The last piece of a welding robot's wrist turns with the torch and presents the standard tool face. A fixed plastic liner with the torch cable runs through it.

Requirements, with depths from the tool face:
- Tool face to ISO 9409-1-63-4-M6: 80 mm outside, 40 mm pilot free to 6 mm depth, four M6 on 63 mm, a 6 mm pin.
- Behind it, the reducer's output: a 50 mm recess 2.5 mm deep, eight M3 threads on a 60 mm circle, and a 3 mm pin on the same circle, midway between two threads and, seen on the tool face, 90° anticlockwise from the 6 mm pin.
- The liner is 32 mm outside and ends 6.2 mm below the tool face.
- Grease behind the flange is kept in by a 32 × 42 × 4 shaft seal, which this part holds, and by a 52 × 1 O-ring in the face of the reducer's output, which this part's flat back covers.
- Peak loads: 43 N m bending, 33 N m twisting.
- A gauge for setting zero needs a 4 mm hole in the rim, 5 mm below the tool face and opposite the 3 mm pin.
- 400 a year.

The two bolt circles, 60 and 63 mm, almost coincide, so the holes must share one ring. The M3 screws stand 22.5° from the M6 threads, which leaves about 6 mm of metal between them.

The flange is 10 mm thick. M3 heads sink 4 mm, 1 mm below the tool face, and keep 6 mm under them. Bending loads each by up to 4 × 43 / (8 × 0.06) = 358 N. Twisting needs 33 / 0.03 = 1.1 kN of friction, and eight screws at 2 kN give 2.4 kN.

A 2 mm spigot centres it in the reducer. The seal sits in a 42 mm seat behind, and a 2 mm web with a 34 mm bore parts it from the tool's pilot, 1 mm clear of the liner.

C45 takes the M6 threads and repeated tool changes better than aluminium. It is turned in two chuckings, and the hole circles are cut on the mill.

The model, in CadQuery:

```python
"""Tool flange."""

import math
import cadquery as cq

LEAD_IN = 0.5
CLEAR = {3: 3.4, 4: 4.5, 5: 5.5, 6: 6.6, 8: 9, 10: 11, 16: 18}  # holes for screws
SINK = {3: 6.2, 4: 8, 5: 9.5, 10: 18}  # counterbores
GAUGE_D, GAUGE_DEPTH = 4, 6  # a pair of holes across each joint takes the mastering gauge in the parked pose


def ring(circle, count, start=0):
    return [(circle / 2 * math.cos(math.radians(start + k * 360 / count)), circle / 2 * math.sin(math.radians(start + k * 360 / count))) for k in range(count)]


WAVE_25 = dict(pilot=50, out_bolts=ring(60, 8, 22.5), dowel=3, dowel_spot=ring(60, 1, 135)[0])
LINER_D = 32
FLANGE_D, FLANGE_T, FLANGE_PILOT, FLANGE_BOLTS, FLANGE_PIN, FLANGE_PIN_TURN = 80, 10, 40, ring(63, 4), 31.5, 45  # ISO 9409-1-63-4-M6
FLANGE_SINK = 4
FLANGE_PILOT_DEPTH = 6
FLANGE_SEAL = (42, 4)
J6_GAUGE_TURN = -45

FLANGE_SPIGOT_R, FLANGE_BACK = WAVE_25["pilot"] / 2 - 0.02, -FLANGE_T - 2
SEAL_FLOOR, FLANGE_PIN_SPOT = FLANGE_BACK + FLANGE_SEAL[1], ring(2 * FLANGE_PIN, 1, FLANGE_PIN_TURN)[0]
FLANGE_PROFILE = [(FLANGE_SEAL[0] / 2 + LEAD_IN, FLANGE_BACK), (FLANGE_SPIGOT_R - LEAD_IN, FLANGE_BACK), (FLANGE_SPIGOT_R, FLANGE_BACK + LEAD_IN), (FLANGE_SPIGOT_R, -FLANGE_T), (FLANGE_D / 2, -FLANGE_T),
                  (FLANGE_D / 2, -LEAD_IN), (FLANGE_D / 2 - LEAD_IN, 0), (FLANGE_PILOT / 2 + LEAD_IN, 0), (FLANGE_PILOT / 2, -LEAD_IN), (FLANGE_PILOT / 2, -FLANGE_PILOT_DEPTH),
                  (LINER_D / 2 + 1, -FLANGE_PILOT_DEPTH), (LINER_D / 2 + 1, SEAL_FLOOR), (FLANGE_SEAL[0] / 2, SEAL_FLOOR), (FLANGE_SEAL[0] / 2, FLANGE_BACK + LEAD_IN)]
GAUGE_X, GAUGE_Y = ring(FLANGE_D, 1, J6_GAUGE_TURN)[0]
FLANGE_GAUGE = cq.Plane(origin=(GAUGE_X, GAUGE_Y, -FLANGE_T / 2), xDir=(0, 0, -1), normal=(GAUGE_X, GAUGE_Y, 0))

unit = WAVE_25
gauge_hole = cq.Workplane(FLANGE_GAUGE).workplane(offset=-GAUGE_DEPTH).circle(GAUGE_D / 2).extrude(GAUGE_DEPTH + 3)
flange = (
    cq.Workplane("XZ")
    .polyline(FLANGE_PROFILE)
    .close()
    .revolve(360, (0, 0, 0), (0, 1, 0))
    .copyWorkplane(cq.Workplane("XY"))
    .pushPoints(unit["out_bolts"])
    .cboreHole(CLEAR[3], SINK[3], FLANGE_SINK)
    .pushPoints([unit["dowel_spot"]])
    .hole(unit["dowel"])
    .pushPoints(FLANGE_BOLTS + [FLANGE_PIN_SPOT])
    .hole(6)
    .cut(gauge_hole)
)

result = flange
```
